Half of a one-pole breaker's housing; a matching half closes it. It must insulate, survive a 10 kA arc and vent at the outer end. Axes: x from panel middle, y from the breaker's seat.

- Pitch 19.05. Barriers 1.7 thick stand between poles to x 42, y 12.5.
- Shield at y 60.3; opening 57.5x15.5 centred at x 43.25.
- Pivots: handle 6.5 at (34, 55); trip lever 6 at (59, 16); cradle pin 2x10 at (21.7, 25); armature ears 2x1.5 at (73.2, 29.3).
- Handle 9.5 wide, its drum of radius 10.5. The housing stops it after 50°, the contact arm after 14° with the handle on, the cradle after 22° and the trip lever after 9.5°.
- Line terminal 10x2 along the seat, post at x 23.5 to y 16, with ears 13 wide from y 9.
- Five arc plates 13x8x0.8 from x 28, every 3, centred at y 9.
- Box lug 10x12x18 on (82.5, 22.5); M3 anchor screw at y 17.
- Load terminal 8x2 at y 24.5, its leg at x 71.5 down to y 11; wire to 4 AWG enters the lug from the outer end.
- Magnet core 14x7.7x16 centred near (68, 40).
- Trip spring 3.5 on (51.2, 11); window 4.4x6 at x 48.5.
- Rail clip 10 wide at x 82.4.
- M2 adjuster at y 51.3, 1.5 from the parting, in this half.
- 93,000 yearly.

An arc would melt most thermoplastics, so the half is compression moulded in phenolic, which does not soften. All its seats open toward the parting face, and the mechanism is laid in from one side.

Two halves make 18.9 mm, which is 0.15 mm under the pitch. Outer walls are 2 mm. Outside, a rebate 1.1 mm deep makes room for the barrier: two of them give 2.2 mm for its 1.7. It lies only where the inside is narrow, so 1.65 mm of wall remains straight behind it, and about 0.97 mm across the corner at its upper edge.

A partition, 1.47 mm thick at its thinnest, separates the arc from the trip unit. Under it a duct leads the gas to the load end, away from the user. The arc plates are held by their edges only, so gas passes between them.

Four rivets close the housing. At the parting their holes widen to sockets 3.7 mm deep for sleeves on the other half, so no straight seam leads to a rivet. A groove round the clip takes a tongue in the same way. A small well lets a key reach the adjuster after closing.

CAD program (FreeCAD, mm):

```python
"""Pole case."""

import FreeCAD as App
import Part
from FreeCAD import Vector
from math import atan2, copysign, cos, degrees, dist, hypot, radians, sin, tan

DRAFT = 1
FIT, LOOSE_FIT, RUNNING_FIT = 0.1, 0.15, 0.2
CORNER_GAP = 0.5  # between the coring and a rivet's boss
OVERLAP = 1  # by which a feature runs on into the next
M3 = 3
PAN_W = 172
PAN_T = 1.2
RAIL_BEAD_D = 4.8
RAIL_X = PAN_W / 2 - PAN_T - RAIL_BEAD_D / 2
CONNECTOR_H = 12
BUS_WING_X, BUS_WING_H = 42, 24.5  # the height is from the bars, CONNECTOR_H behind the seat; the barriers run on between the breakers; the way over them is 20 through air and 32 along the surface
POLE_W, CASE_WALL = 18.9, 2
LINE_END, LOAD_END, SHOULDER = 13.5, 92.5, 60
CASE_OUTLINE = [(LINE_END, 0), (LOAD_END, 0), (LOAD_END, 42), (84, SHOULDER), (LINE_END, SHOULDER)]
FACE_W, FACE_TOP = 14.6, 64
FACE_OUTLINE = [(15, 59), (71.5, 59), (71.5, 62), (53, FACE_TOP), (24, FACE_TOP), (15, 62.5)]
WINDOW_X, WINDOW_L, WINDOW_W = 48.5, 4.4, 6
WINDOW_FLANGE, WINDOW_FLANGE_T = 0.8, 1.5
ROOM_Z, ROOM_END, SIDE_PLAY = POLE_W / 2 - CASE_WALL, 74.5, 0.3
SEAT_PLAY, LUG_SEAT_PLAY = 0.15, 0.2  # a side, left after the draft at a part's edge: sheet, extrusion
CASE_RIVETS = [(18.5, 18.5), (18.5, 55.5), (66, 12), (75, 56)]
CASE_BOSS_D, RIVET_D, RIVET_RECESS = 7.6, 2.5, 1.7
SPIGOT_D, SPIGOT_L, REBATE_DEPTH = 5.1, 3.5, 1.1
JOURNAL_D = 6.5
JOURNAL_PLAY = 0.2
LINE_REBATE, LOAD_REBATE = (22, 17.5), (85.5, 13.5)
HANDLE_AT = (34, 55)
HANDLE_THROW = 50
HANDLE_W, DRUM_R = 9.5, 10.5
GRIP_T = 6
GRIP_R = 20
CRANK_R = 12
CRANK_ANGLE = -75
ARM_W = 14.1
CHEEK_W = 4.5
KNEE_AT = (39, 29)
ARM_SWING, ARM_STOP_LEAN, ARM_STOP_T = 14, 10, 2.6
CRADLE_AT = (21.7, 25)
CRADLE_T = 1.5
CRADLE_LEG_W = 5.2
CRADLE_SWING = 22
CRADLE_PIN_D, CRADLE_PIN_L = 2, 10
SPUR_ANGLE = 41
TRIP_AT = (59, 16)
TRIP_SHAFT_D = 6
TRIP_SWING = 9.5
PADDLE = (49.3, 21.5, 53.3, 23.5)
TRIP_SPRING_X, TRIP_SPRING_SEAT, TRIP_SPRING_CUP = 51.2, 11, (54.5, 16)
TRIP_SPRING_D = 3.5
CONTACT_AT = (27, 13)
CONTACT_T = 1.5
TERMINAL_T, LINE_TERMINAL_W, LOAD_TERMINAL_W = 2, 10, 8
LINE_BACK_X = CONTACT_AT[0] - CONTACT_T - TERMINAL_T
LINE_EAR_Y, LINE_EAR_W, LINE_TOP = 9, 13, 16
BOX_LUG_X, BOX_LUG_Y = 82.5, 22.5
BOX_LUG_L, BOX_LUG_W, BOX_LUG_H = 10, 12, 18
BOX_LUG_FLOOR = 2
BOX_LUG_WINDOW = (6.6, 10)
SCREW_WELL = 7
WIRE_ENTRY_W, WIRE_ENTRY_Y = 8.4, 25  # the insulation of 4 AWG goes in up to the lug
ARC_PLATES_X, ARC_PLATE_Y = [28 + 3 * k for k in range(5)], 9
ARC_PLATE_T, ARC_PLATE_W, ARC_PLATE_H = 0.8, 13, 8
CHUTE_TO, CHUTE_TOP, CHUTE_W = 44, ARC_PLATE_Y + ARC_PLATE_H / 2, 11
ARC_PLATE_SHOULDER = 1.5
DUCT_FROM, DUCT_ROOF, VENT_X, VENT_Y = 46.6, 8.5, (77.2, 76.6), (9.7, 12.4)
STRAP_X, STRAP_PAD_TOP = 71.5, 22.4
ANCHOR_L, ANCHOR_Y, ANCHOR_WASHER_T, ANCHOR_WELL = 8, 17, 0.6, 6.5
ADJUSTER_Y, ADJUSTER_Z = 51.3, -1.5
ADJUSTER_WELL = 1.6
CORE_T = 2.5
CORE_COAT = 0.05
CORE_W, CORE_DEPTH, CORE_NOTCH_DEPTH = 14, 7.7, 2.5
CORE_SEAT_L, CORE_SEAT_H, CORE_SEAT_WALL = 10, 2.5, 1.7
CORE_FROM, CORE_TO = 32.5, 48.5
CORE_Y = (CORE_FROM + CORE_TO) / 2
ARMATURE_AT, ARMATURE_T, ARMATURE_REST_Y, ARMATURE_SWING = (73.25, 29.3), 1.5, 46, 3.5
ARMATURE_EAR_W, ARMATURE_NECK_W, ARMATURE_BOSS_D = 2, 10, 5.2
CLIP_T, CLIP_W = 0.5, 10
CLIP_R = 2
CLIP_CORNERS = [(-3.9, -8), (-1.8, -5.2), (-4.6, 5), (4.6, 5), (2.45, -4.4), (4.2, -7.5)]
HOOD_OUTLINE = [(75.2, 0), (76.5, 0), (76.5, 5.1), (78.4, 7), (88.2, 7), (88.2, 0), (LOAD_END, 0), (LOAD_END, 8.3), (77.8, 8.3), (75.2, 5.7)]


def polar(radius, angle, about=(0, 0)):
    return about[0] + radius * cos(radians(angle)), about[1] + radius * sin(radians(angle))


def turned(point, angle, about=(0, 0)):
    """A point of a frame that stands at about and is turned by angle."""
    return polar(point[1], angle + 90, polar(point[0], angle, about))


def bearing(a, b):
    return degrees(atan2(b[1] - a[1], b[0] - a[0]))


def span(x0, y0, x1, y1):
    return [(x0, y0), (x1, y0), (x1, y1), (x0, y1)]


def folds(corners, t, r):
    """A strip's path along the corners of its middle line: start, heading, and moves, each a flat's length or a bend's (angle, inner radius)."""
    headings = [bearing(a, b) for a, b in zip(corners, corners[1:])]
    angles = [(b - a + 180) % 360 - 180 for a, b in zip(headings, headings[1:])]
    setbacks = [0, *((r + t / 2) * tan(radians(abs(angle) / 2)) for angle in angles), 0]
    moves = []
    for k, (a, b) in enumerate(zip(corners, corners[1:])):
        moves += [dist(a, b) - setbacks[k] - setbacks[k + 1], *((angle, r) for angle in angles[k:k + 1])]
    return corners[0], headings[0], moves


def strip(path, t, depth, angle=DRAFT):
    """A slot t wide at Z = 0 that is bent along a path and narrows as it goes up."""
    at, heading, moves = path
    side, foot = t / 2, t / 2 - depth * tan(radians(angle))
    solids = []
    for move in moves:
        corners = [Vector(*polar(w, heading + 90, at), z) for w, z in ((-side, 0), (side, 0), (foot, depth), (-foot, depth))]
        section = Part.Face(Part.makePolygon(corners + corners[:1]))
        if isinstance(move, tuple):
            bend, radius, inward = move[0], move[1] + t / 2, copysign(90, move[0])
            centre = polar(radius, heading + inward, at)
            solids.append(section.revolve(Vector(*centre, 0), Vector(0, 0, copysign(1, bend)), abs(bend)))
            heading += bend
            at = polar(radius, heading - inward, centre)
        else:
            end = polar(move, heading, at)
            solids.append(section.extrude(Vector(*end, 0) - Vector(*at, 0)))
            at = end
    return solids[0].multiFuse(solids[1:]).removeSplitter()


def inset(outline, d):
    """An outline with its sides moved inward by d and its corners kept sharp."""
    following = outline[1:] + outline[:1]
    area = sum(a[0] * b[1] - b[0] * a[1] for a, b in zip(outline, following))
    corners = []
    for a, b, c in zip(outline[-1:] + outline[:-1], outline, following):
        heading = bearing(a, b)
        half = ((bearing(b, c) - heading + 180) % 360 - 180) / 2
        corners.append(polar(copysign(1, area) * d / cos(radians(half)), heading + half + 90, b))
    return corners


def drafted(outline, amount, z=0, angle=DRAFT):
    """An outline at height z extruded up or down Z, narrowing as it goes."""
    root = [Vector(x, y, z) for x, y in outline]
    end = [Vector(x, y, z + amount) for x, y in inset(outline, abs(amount) * tan(radians(angle)))]
    rings = [root, end]
    for k in range(len(root)):
        rings.append([root[k - 1], root[k], end[k], end[k - 1]])
    faces = [Part.Face(Part.makePolygon(ring + ring[:1])) for ring in rings]
    return Part.Solid(Part.Shell(faces))


def cored(d, depth, mouth, way):
    """A moulded hole from its mouth; d holds at half its depth."""
    taper = depth / 2 * tan(radians(DRAFT / 2))
    return Part.makeCone(d / 2 + taper, d / 2 - taper, depth, mouth, way)


CRANK_AT = polar(CRANK_R, CRANK_ANGLE, HANDLE_AT)
ANCHOR_X = STRAP_X + ANCHOR_L - ANCHOR_WASHER_T
CORE_PLACE = App.Placement(Vector(*turned((-ARMATURE_T / 2 - CORE_COAT, CORE_Y - ARMATURE_AT[1]), ARMATURE_SWING, ARMATURE_AT), 0),
                           App.Rotation(Vector(0, 0, 1), ARMATURE_SWING))


def seen_from(origin, at, angle=0):
    """A point in the frame that stands at origin and is turned by angle."""
    return polar(dist(origin, at), bearing(origin, at) - angle)


def swung(at, angle, about):
    return turned(seen_from(about, at), angle, about)


OPEN_KNEE_AT = swung(KNEE_AT, ARM_SWING, CRANK_AT)


def partition():
    """The wall between the arc and the trip unit, from the duct's mouth round to the trip spring's cup. It stops the arm, the cradle and the trip lever."""
    slope = tan(radians(DRAFT))
    knee = polar(CHEEK_W / 2 + ARM_W / 2 * slope, ARM_STOP_LEAN, OPEN_KNEE_AT)
    lean, fall = tan(radians(ARM_STOP_LEAN)), SPUR_ANGLE - CRADLE_SWING
    crest = seen_from(CRADLE_AT, knee, ARM_STOP_LEAN)[0] / cos(radians(ARM_STOP_LEAN - fall))
    x, y = swung((PADDLE[0], PADDLE[3]), TRIP_SWING, TRIP_AT)
    back = x - ROOM_Z * slope
    return [(DUCT_FROM, DUCT_ROOF), (DUCT_FROM, knee[1] + (knee[0] - DUCT_FROM) / lean), polar(crest, fall, CRADLE_AT), polar(crest + ARM_STOP_T, fall, CRADLE_AT),
            (back, y), (back, TRIP_SPRING_CUP[1])]


def pole_room():
    """The mechanism's room and the duct that leads the arc's gas under it to the load end, less the rivets' bosses, the load terminal's pad and the armature's rest."""
    left, top, post, outside = LINE_END + CASE_WALL, SHOULDER - CASE_WALL, LINE_BACK_X + TERMINAL_T, LOAD_END + OVERLAP
    roof, floor = LINE_TOP + CASE_WALL, DUCT_ROOF + CASE_WALL
    slope = tan(radians(DRAFT))
    pad = STRAP_X + TERMINAL_T + LOAD_TERMINAL_W / 2 * slope
    rest = ARMATURE_AT[0] + ARMATURE_T / 2 + CORE_W / 2 * slope
    duct = [(CHUTE_TO, CASE_WALL), (VENT_X[0] - VENT_Y[0] + CASE_WALL, CASE_WALL), (VENT_X[0], VENT_Y[0]), (outside, VENT_Y[0]),
            (outside, VENT_Y[1]), (VENT_X[1], VENT_Y[1]), (VENT_X[1] - VENT_Y[1] + DUCT_ROOF, DUCT_ROOF)]
    corner_x, corner_y = CASE_RIVETS[1]
    room = drafted([(left, roof), (post, roof), (post, CHUTE_TOP), (CHUTE_TO, CHUTE_TOP), *duct, *partition(),
                    TRIP_SPRING_CUP, (TRIP_SPRING_CUP[0], floor), (pad, floor), (pad, STRAP_PAD_TOP), (ROOM_END, STRAP_PAD_TOP),
                    (ROOM_END, ARMATURE_REST_Y), (rest, ARMATURE_REST_Y), (rest, top),
                    (corner_x, top), (corner_x, corner_y), (left, corner_y)], ROOM_Z)
    middle = (45, 40)
    for x, y in CASE_RIVETS:
        boss = Part.makeCone(CASE_BOSS_D / 2, CASE_BOSS_D / 2 + ROOM_Z * slope, ROOM_Z, Vector(x, y, 0))
        boss.rotate(Vector(x, y, 0), Vector(0, 0, 1), bearing(middle, (x, y)))  # the seam lies in the wall
        room = room.cut(boss)
    return room


def seat_play(width, play=SEAT_PLAY):
    """The room at the parting beside a part so wide."""
    return play + width / 2 * tan(radians(DRAFT))


def pole_seats():
    """The seats and passages that straddle the parting, each with its outline and its width."""
    line, load, lug = seat_play(LINE_EAR_W), seat_play(LOAD_TERMINAL_W), seat_play(BOX_LUG_W, LUG_SEAT_PLAY)
    post, lug_floor = LINE_BACK_X + TERMINAL_T + line, BOX_LUG_Y + BOX_LUG_FLOOR
    inside, outside, back = ROOM_END - OVERLAP, LOAD_END + OVERLAP, LINE_BACK_X - line
    bore, well = M3 / 2 + RUNNING_FIT, ANCHOR_WELL / 2
    knee = [(back, y) for y in (LINE_EAR_Y + OVERLAP, 1.75 * TERMINAL_T)] + [(back - 1.25 * TERMINAL_T, OVERLAP)]
    throw = [turned((side * GRIP_T / 2, y), -side * HANDLE_THROW / 2, HANDLE_AT) for side, y in ((1, 0), (1, GRIP_R), (-1, GRIP_R), (-1, 0))]

    def column(x, width, bottom, top):
        return span(x - width / 2, bottom, x + width / 2, top)

    return {
        "line tab": (span(LINE_END - OVERLAP, -OVERLAP, post, TERMINAL_T + line), LINE_TERMINAL_W + RUNNING_FIT),
        "line post": ([(post, OVERLAP), (post, LINE_EAR_Y + OVERLAP), *knee], LINE_TERMINAL_W + RUNNING_FIT),
        "line ears": (span(back, LINE_EAR_Y - line, post, LINE_TOP + line), LINE_EAR_W + RUNNING_FIT),
        "coring": (span(LINE_END + CASE_WALL, 2 * TERMINAL_T + line, back - CASE_WALL, CASE_RIVETS[0][1] - CASE_BOSS_D / 2 - CORNER_GAP), ARC_PLATE_W),
        "arc chamber": (span(post - OVERLAP, CASE_WALL, CHUTE_TO + OVERLAP, LINE_TOP + line), CHUTE_W),
        "load terminal": (span(inside, lug_floor - SIDE_PLAY - FIT, BOX_LUG_X, lug_floor + TERMINAL_T + load), LOAD_TERMINAL_W + RUNNING_FIT),
        "box lug": (column(BOX_LUG_X, BOX_LUG_L + 2 * lug, BOX_LUG_Y - lug, BOX_LUG_Y + BOX_LUG_H + lug), BOX_LUG_W + 2 * LUG_SEAT_PLAY),
        "wire entry": (span(BOX_LUG_X, WIRE_ENTRY_Y, outside, lug_floor + BOX_LUG_WINDOW[1]), WIRE_ENTRY_W),
        "screw well": (column(BOX_LUG_X, SCREW_WELL, lug_floor, SHOULDER + OVERLAP), SCREW_WELL),
        "anchor screw": (span(inside, ANCHOR_Y - bore, outside, ANCHOR_Y + bore), M3 + RUNNING_FIT),
        "its head": (span(ANCHOR_X - FIT / 4, ANCHOR_Y - well, outside, ANCHOR_Y + well), ANCHOR_WELL),
        "trip spring": (column(TRIP_SPRING_X, TRIP_SPRING_D + 2 * RUNNING_FIT, TRIP_SPRING_SEAT, PADDLE[1]), TRIP_SPRING_D + RUNNING_FIT),
        "grip": (throw, HANDLE_W + SIDE_PLAY),
        "window": (column(WINDOW_X, WINDOW_L + 2 * FIT, SHOULDER - CASE_WALL - OVERLAP, FACE_TOP + OVERLAP), WINDOW_W),
        "window flange": (column(WINDOW_X, WINDOW_L + 2 * (WINDOW_FLANGE + FIT), SHOULDER - FIT, SHOULDER + WINDOW_FLANGE_T + FIT), WINDOW_W),
    }


def core_seat():
    """A pad on the wall, with a rib behind the magnet core and a peg for the notch in its leg."""
    pad = drafted(span(-CORE_DEPTH - CORE_SEAT_WALL, -CORE_SEAT_L / 2, -LOOSE_FIT, CORE_SEAT_L / 2), -CORE_SEAT_H, ROOM_Z)
    back, notch, side = -CORE_DEPTH - LOOSE_FIT, -(CORE_NOTCH_DEPTH - FIT), CORE_T / 2 - LOOSE_FIT
    leg = [(back, -CORE_SEAT_L), (0, -CORE_SEAT_L), (0, -side), (notch, -side), (notch, side), (0, side), (0, CORE_SEAT_L), (back, CORE_SEAT_L)]
    return pad.cut(drafted(leg, -CORE_SEAT_H, CORE_W / 2 + LOOSE_FIT, -DRAFT))


def pole_shell():
    """Half a pole's housing, from the parting toward +Z, with what both halves share."""
    slope = tan(radians(DRAFT))
    shell = drafted(CASE_OUTLINE, POLE_W / 2).fuse(drafted(FACE_OUTLINE, FACE_W / 2)).removeSplitter()
    shell = shell.cut(pole_room())
    for outline, width in pole_seats().values():
        shell = shell.cut(drafted(outline, width / 2 + FIT))
    # takes the bus cover's barrier, and lengthens the creepage at both ends
    for corners in ((0, -OVERLAP, BUS_WING_X + SIDE_PLAY, BUS_WING_H - CONNECTOR_H + SIDE_PLAY),
                    (0, -OVERLAP, *LINE_REBATE),
                    (*LOAD_REBATE, LOAD_END + OVERLAP, SHOULDER)):
        shell = shell.cut(drafted(span(*corners), -REBATE_DEPTH, POLE_W / 2))
    shell = shell.removeSplitter()
    for at, d, face, bore, floor in ((CRADLE_AT, CRADLE_LEG_W, CRADLE_T / 2, CRADLE_PIN_D, CRADLE_PIN_L / 2),
                                     (ARMATURE_AT, ARMATURE_BOSS_D, ARMATURE_NECK_W / 2, hypot(ARMATURE_EAR_W, ARMATURE_T) + FIT, CORE_W / 2)):
        mouth = Vector(*at, face + LOOSE_FIT)
        height = ROOM_Z - mouth.z
        shell = shell.fuse(Part.makeCone(d / 2 - height * slope, d / 2, height, mouth)).removeSplitter()
        shell = shell.cut(cored(bore + FIT / 2, floor - face + FIT, mouth, Vector(0, 0, 1)))
    drum_r, drum_h = DRUM_R + SIDE_PLAY, (HANDLE_W + SIDE_PLAY) / 2 + FIT
    shell = shell.cut(Part.makeCone(drum_r, drum_r - drum_h * slope, drum_h, Vector(*HANDLE_AT, 0)))
    slot_w = CLIP_T + 2 * SIDE_PLAY
    clip_slot = strip(folds(CLIP_CORNERS[1:-1], slot_w, CLIP_R - SIDE_PLAY), slot_w, CLIP_W / 2 + FIT, 2 * DRAFT)
    shell = shell.cut(clip_slot.translated(Vector(RAIL_X, 0, 0)))
    plate_x = ARC_PLATE_T / 2 + seat_play(ARC_PLATE_W)
    plate_y = (ARC_PLATE_H - ARC_PLATE_SHOULDER) / 2 + seat_play(ARC_PLATE_W)
    y = ARC_PLATE_Y - ARC_PLATE_SHOULDER / 2
    for x in ARC_PLATES_X:
        shell = shell.cut(drafted(span(x - plate_x, y - plate_y, x + plate_x, y + plate_y), ARC_PLATE_W / 2 + RUNNING_FIT))
    shell = shell.fuse(core_seat().transformed(CORE_PLACE.toMatrix())).removeSplitter()
    for at, d in ((HANDLE_AT, JOURNAL_D), (TRIP_AT, TRIP_SHAFT_D)):
        shell = shell.cut(Part.makeCylinder((d + JOURNAL_PLAY) / 2, POLE_W, Vector(*at, 0)))
    rivet_r = (RIVET_D + FIT) / 2
    for x, y in CASE_RIVETS:
        shell = shell.cut(Part.makeCylinder(rivet_r, POLE_W, Vector(x, y, 0)))
        shell = shell.cut(Part.makeCylinder(RIVET_D, RIVET_RECESS + OVERLAP, Vector(x, y, POLE_W / 2 - RIVET_RECESS)))
        shell = shell.cut(Part.makeCone(rivet_r + FIT, rivet_r, ROOM_Z - RIVET_D, Vector(x, y, 0)))
    return shell.removeSplitter()


case = pole_shell().mirror(Vector(0, 0, 0), Vector(0, 0, 1))
for x, y in CASE_RIVETS:
    case = case.cut(cored(SPIGOT_D + RUNNING_FIT, SPIGOT_L + RUNNING_FIT, Vector(x, y, 0), Vector(0, 0, -1)))
groove = inset(HOOD_OUTLINE, -SEAT_PLAY)
case = case.cut(drafted(groove, -CLIP_W / 2 - SIDE_PLAY))
# for the calibrating screw's key
well = span(ROOM_END - OVERLAP, ADJUSTER_Y - ADJUSTER_WELL / 2, LOAD_END, ADJUSTER_Y + ADJUSTER_WELL / 2)
case = case.cut(drafted(well, ADJUSTER_Z - ADJUSTER_WELL / 2))

result = case.removeSplitter()
Part.show(result)
```
